Five a year: a level support for a robot's controller and motor driver, indoors. Positions are x from the centre line and y back from the front posts' front face, in mm. The posts stand 125 apart. Welded brackets (x ±42.5 to ±62.5, y 2 to 42) have M3 threads at x ±50.5, y 10 and 34; a 25 mm cross tube has two more at x ±40, y 132, and another tube gives a seat at y 78.5 to 103.5. All may be 0.5 out of place. The boards stand on M3 pillars at (-6.9, -2.0), (46.6, -9.5), (1.4, 57.5), (54.9, 50.0), (-6.9, 57.5), (-54.4, 65.5), (-4.7, 109.8) and (-32.3, 113.7). Leads loop forward to y -70, and another climbs behind, ahead of a computer's shelf at y 154. A hand may press on the front edge with 20 N.

Solder joints sit above this shelf, so it should insulate. Clear acrylic does, and it can be laser-cut without tooling. I make it 4 mm thick and 120 mm wide, which leaves 2.5 mm to each post.

It runs from 57 mm ahead of the posts, under most of the looping leads, to y 143. That is within the cross tube's rear face at 144.5, so the shelf takes nothing from the slot where the other lead climbs. The front overhangs the brackets by 59 mm. Pressed with 20 N, it bends with 1.2 N m, about 4 MPa, which is low for acrylic.

Acrylic cracks if a screw forces it sideways. The six holes over the frame's threads are therefore 4 mm for M3, which takes up the 0.5 mm of error. The eight pillar holes only have to match the boards, so they are 3.4 mm. There is also a 6 mm hole near the left front. The corners are rounded to 2 mm.

The part in CadQuery (millimetres):

```python
"""Board shelf."""

import math

import cadquery as cq

SIDES = (-1, 1)  # left and right, seen from the front
CLEAR = {3: 3.4, 4: 4.5, 5: 5.5, 6: 6.6}  # clearance holes, ISO 273 medium
PLAY_HOLE = 4  # for an M3 screw that meets a welded piece: 0.5 of play each way
TUBE = 25
FRAME_W = 175
BAR_L = FRAME_W - 2 * TUBE
SHELF_BAR_Y = 132
SHELF_BOLT_X = 40
TAB_HOLES = 24
TAB_HOLE_IN = 12
BOARD_TAB_Y = 22
SHEET, CORNER = 4, 2
SHELF_W = 120
BOARD_SHELF = (-57, 143)
CABLE_HOLE = (-51, -18, 6)
BOARD_TURN = -8
UNO_AT = (-28, 81)
UNO_HOLES = [(-20.3, -24.2), (-19, 24), (31.8, -19.1), (31.8, 8.8)]  # the Uno's pattern, from its middle
DRIVER_AT = (24, 24)
DRIVER_HOLES = [(s * 27, e * 30) for s in SIDES for e in (-1, 1)]


def tab_screws(y):
    """The four threads of a pair of tabs."""
    return [(s * (BAR_L / 2 - TAB_HOLE_IN), y + e * TAB_HOLES / 2) for s in SIDES for e in (-1, 1)]


def turned(points, at, angle):
    """Points of a board that lies at an angle on its shelf."""
    c, s = math.cos(math.radians(angle)), math.sin(math.radians(angle))
    return [(at[0] + x * c - y * s, at[1] + x * s + y * c) for x, y in points]


BOARD_POSTS = turned(UNO_HOLES, UNO_AT, 90 + BOARD_TURN) + turned(DRIVER_HOLES, DRIVER_AT, BOARD_TURN)
SHELF_BOLTS = [(s * SHELF_BOLT_X, SHELF_BAR_Y) for s in SIDES]


def span(xs, ys):
    """A sheet with round corners, from and to in x and y."""
    return (
        cq.Workplane("XY")
        .box(xs[1] - xs[0], ys[1] - ys[0], SHEET, centered=(True, True, False))
        .edges("|Z")
        .fillet(CORNER)
        .translate((sum(xs) / 2, sum(ys) / 2, 0))
    )


shelf = span((-SHELF_W / 2, SHELF_W / 2), BOARD_SHELF)
for d, places in ((CABLE_HOLE[2], [CABLE_HOLE[:2]]), (PLAY_HOLE, tab_screws(BOARD_TAB_Y) + SHELF_BOLTS), (CLEAR[3], BOARD_POSTS)):
    shelf = shelf.cut(cq.Workplane("XY").pushPoints(places).circle(d / 2).extrude(SHEET))

result = shelf
```
